This part covers the front and sides of a pipetting head that moves down 92 mm beside labware loaded by hand, and it is carried by a 1.5 mm steel floor sheet under the head's two arms. From the arms' underside and the middle of the nozzle field, it must clear screw heads 84 mm to either side, a front face at 45 mm and a plate rising to 120.5 mm, and let the arms out at the rear; the fixed housing round it is 193 mm wide inside, with wiring 53 mm in front and a wall 75 mm behind. The housing's front edge is 31.5 mm up when the head is raised, and no gap may open there in travel; the tip collars start 14.5 mm down, and the part must stay 10 mm above them to pass neighbouring labware. Yearly need is 300, wiped daily with ethanol.

A cover for three sides with an open rear is a U, so one sheet with two bends makes it. It is laser cut from 1.5 mm steel DC01, which can be welded to the steel floor, and powder coated against daily wiping. As the floor carries it, the faces need no holes.

At 176 mm wide it clears the screw heads by 2.5 mm inside and the housing by 8.5 mm a side. The front stands at 50 mm, between the head and the wiring, and the rear edges end 2.5 mm before the wall. The front corners have a 7 mm outside radius, so hands meet no sharp edge there.

The height of 134 mm follows from the travel. The top edge is 130.5 mm above the arms' underside; with the head down it is at 38.5 mm, still 7 mm above the housing's front edge. The lower edge is 3.5 mm below the arms, which leaves 11 mm over the tip collars.

The model, in CadQuery:

```python
"""Shroud. x = 0, y = 0 is the middle of the nozzle field, and the front is toward -y.
z = 0 is the lower edge, 3.5 mm below the arms' underside."""

import cadquery as cq

SHEET = 1.5
SHROUD_W = 176
SHROUD_Y = (-50, 72.5)
SHROUD_H = 134
SHROUD_R = 7


def wrap(width, front, back, radius):
    """The section of a sheet bent to a U that is open toward back."""
    inner = radius - SHEET
    return (
        cq.Workplane("XY")
        .moveTo(-width / 2, back)
        .vLineTo(front + radius)
        .tangentArcPoint((radius, -radius))
        .hLineTo(width / 2 - radius)
        .tangentArcPoint((radius, radius))
        .vLineTo(back)
        .hLine(-SHEET)
        .vLineTo(front + radius)
        .tangentArcPoint((-inner, -inner))
        .hLineTo(-width / 2 + radius)
        .tangentArcPoint((-inner, inner))
        .vLineTo(back)
        .close()
    )


result = wrap(SHROUD_W, *SHROUD_Y, SHROUD_R).extrude(SHROUD_H)
```
